Each small front wheel of a wheelchair needs a cover that keeps dirt out of the hub and gives the wheel a smooth face. From the tyre's middle plane outward, the axle's end stands at 10.2 mm, two opposite bosses of the rim at 50 mm radius end at 9 mm with 2.3 mm pilot holes, the rim's edge ends at 13 mm between the radii 79.5 and 83 mm, and the tyre's side lies at 15 mm. It turns at up to about 340 rpm, gets sun, rain and knocks from kerbs, and must come off with a screwdriver to reach the axle; 8,000 a year.

At 8,000 a year this is an injection moulding. ASA keeps its colour and toughness in the sun, and a 2.5 mm wall is enough for a part that carries nothing but itself. That holds only if the tyre meets a kerb first, so the whole disc stays inside the tyre's side.

The disc is 163 mm across. Its edge sits 0.2 mm outside the rim's end, so it covers the joint without being clamped there. The middle lies back: its inner face is at 11 mm, which clears the axle's end by 0.8 mm, and its outer face is at 13.5 mm. Round this dish a raised ring reaches 14.5 mm, as does the disc's edge, 0.5 mm inside the tyre's side. If a hard knock squeezes the rubber further, the edge closes its 0.2 mm and rests on the rim. A ring at 18 mm would stiffen the flat middle by its step, but it would stand 3 mm past the tyre's side, and an edge at 16 mm would stand 1 mm past it, so a kerb would strike the cover first. At 14.5 mm the ring's inner face lies at 12 mm, inside the rim with 1 mm to spare all round, and the lip over the rim's end is 1.3 mm thick.

That leaves a step of 1 mm instead of 4.5 mm, too low to keep the middle stiff and off the axle's end. Six radial ribs behind the disc stiffen it instead: 1.5 mm thick, reaching in to 7 mm, from 24 to 74 mm radius, the first 30° from a boss, so that they clear the hub, which is 20 mm in radius, and both bosses. As they end outside the hub, a push could still bend the plain middle onto the axle. So a round collar of 18 mm radius behind it ends at 7.2 mm, 0.2 mm off the end of the rim's hub, which turns with the disc and stops it. A thumb's push of 50 N then bends the wall inside the collar by at most 0.3 mm, which leaves 0.3 mm of the 0.8 mm.

Two screws hold it on the rim's bosses. Each lies in a slot 6 mm wide at its floor, sunk to 11 mm, so the heads stay below the ring and don't catch. The slot's 2 mm floor rests directly on the boss at 9 mm, so tightening the screw doesn't bend the disc.

CAD program (FreeCAD, mm):

```python
"""Front disc."""

import math
import FreeCAD as App
import Part
from FreeCAD import Vector

Z = Vector(0, 0, 1)

WALL = 2.5
HALF = 15
SEAT = 83
BARREL = 13
DISH = 50


def outline(corners):
    """The closed wire through corners (point, radius)."""
    arcs = []
    for i, (p, r) in enumerate(corners):
        a = (corners[i - 1][0] - p).normalize()
        b = (corners[(i + 1) % len(corners)][0] - p).normalize()
        turn = math.pi - a.getAngle(b)
        leg = r * math.tan(turn / 2)
        middle = p + (a + b).normalize() * (r / math.cos(turn / 2) - r)
        arcs.append((p + a * leg, middle, p + b * leg, r))
    edges = []
    for (start, middle, end, r), after in zip(arcs, arcs[1:] + arcs[:1]):
        if r:
            edges.append(Part.Arc(start, middle, end).toShape())
        edges.append(Part.LineSegment(end, after[0]).toShape())
    return Part.Wire(edges)


def spun(profile):
    """Corners (r, z, radius) turned about z."""
    corners = [(Vector(c[0], 0, c[1]), c[2] if len(c) > 2 else 0) for c in profile]
    return Part.Face(outline(corners)).revolve(Vector(0, 0, 0), Z, 360)


def rect(u0, u1, v0, v1, r, z):
    """A rectangle with rounded corners at height z."""
    return outline([(Vector(u, v, z), r) for u, v in [(u0, v0), (u1, v0), (u1, v1), (u0, v1)]])


def tub(u0, u1, v0, v1, r, rim, top, draft):
    """A drafted body from its rim to its top."""
    d = abs(top - rim) * math.tan(math.radians(draft))
    crown = rect(u0 + d, u1 - d, v0 + d, v1 - d, r - d if r else 0, top)
    return Part.makeLoft([rect(u0, u1, v0, v1, r, rim), crown], True, True)


def disc_back():
    """All that lies behind the middle of a disc's wall."""
    top = HALF - 0.5
    return spun([(0, 0), (SEAT - 3, 0), (SEAT - 3, top - 1.3), (DISH + 3.7, top - 1.3, 4),
                 (DISH - 4.3, top - 2.3, 3), (0, top - 2.3)])


def disc_well(x, top, grow=0):
    """The slot that a disc's screw lies in."""
    well = tub(-3.15 - grow, 3.15 + grow, -6.5 - grow, 6.5 + grow, 2.9 + grow,
               top + 1, top - 3.5 - grow * 4 / 3, draft=2)
    return well.translated(Vector(x, 0, 0))


top, edge = HALF - 0.5, SEAT - 1.5  # inside the tyre's side, which meets a kerb first
piece = spun([(0, top - 3.5), (DISH - 4, top - 3.5, 3), (DISH + 4, top - WALL, 3), (edge - 3, top - WALL),
              (edge - 3, BARREL + 0.2), (edge, BARREL + 0.2), (edge - 0.05, top, 0.8),
              (DISH + 3.3, top, 5), (DISH - 4.7, top - 1, 3), (0, top - 1)])

back = disc_back()
bosses = [disc_well(k * DISH, top, 1.5).common(back) for k in (1, -1)]

# a collar that stops on the rim's hub before the middle meets the axle
collar = spun([(17.4, 7.2), (18.7, 7.2), (18.8, top - 2), (17.3, top - 2)])

# ribs, clear of the hub and the bosses
rib = tub(24, 74, -0.75, 0.75, 0, top - 2, 7, draft=1)
ribs = [rib.rotated(Vector(0, 0, 0), Z, 30 + 60 * i) for i in range(6)]

piece = piece.multiFuse(bosses + [collar] + ribs).removeSplitter()

for k in (1, -1):
    piece = piece.cut(disc_well(k * DISH, top))
    piece = piece.cut(Part.makeCylinder(3.2 / 2, 4, Vector(k * DISH, 0, top - 6.5), Z))

result = piece.removeSplitter()
Part.show(result)
```
